In each hip and knee gear of an exoskeleton, a thin steel cup must be held to its aluminium housing against 250 Nm. The cup's floor is 3 mm thick, with a flat inner face 60 mm across and a 30 mm bore. Twelve M5 screws on a 48 mm circle come through housing and floor from outside, with their heads seated 13 mm below that inner face. This part closes the joint from inside the cup, in grease. A turning hub, 24 mm across, starts 4 mm above the face, and a disc that nearly fills the cup turns 10 mm above it. Four are needed a year.

Twelve loose nuts deep in a cup can't be held with a spanner, and each would press on one spot of a thin floor. One threaded ring replaces them and spreads the clamping evenly.

It is turned from 42CrMo4, 59 mm outside so that it stays on the 60 mm face, and 38 mm inside, which leaves 7 mm round the turning hub. At 7 mm thick it gives the M5 threads 1.4 diameters in steel and stays 3 mm under the disc. An M5 × 20 screw then ends flush with its top.

The joint holds by friction: 12 screws × 7 kN × 0.15 × 0.024 m = 302 Nm, against 250. That relies on even tightening and a floor wiped clean of grease. The edges are broken by 0.5 mm, so that none digs into the cup.

CAD program (CadQuery, mm):

```python
"""Cup clamp. The cup's inner face, on which it lies, is at z = 21; z points up into the cup."""

import cadquery as cq

LEAD_IN = 0.5

CUP_AT = 18
CUP_BOSS = 3

CUP_SCREWS = (
    cq.Workplane("XY")
    .workplane(offset=CUP_AT + CUP_BOSS)
    .polarArray(24, 15, 360, 12)
    .circle(5 / 2)
    .extrude(7)
)

CUP_CLAMP = (
    cq.Workplane("XY")
    .workplane(offset=CUP_AT + CUP_BOSS)
    .circle(29.5)
    .circle(19)
    .extrude(7)
    .edges("%CIRCLE")
    .chamfer(LEAD_IN)
)

result = CUP_CLAMP.cut(CUP_SCREWS)
```
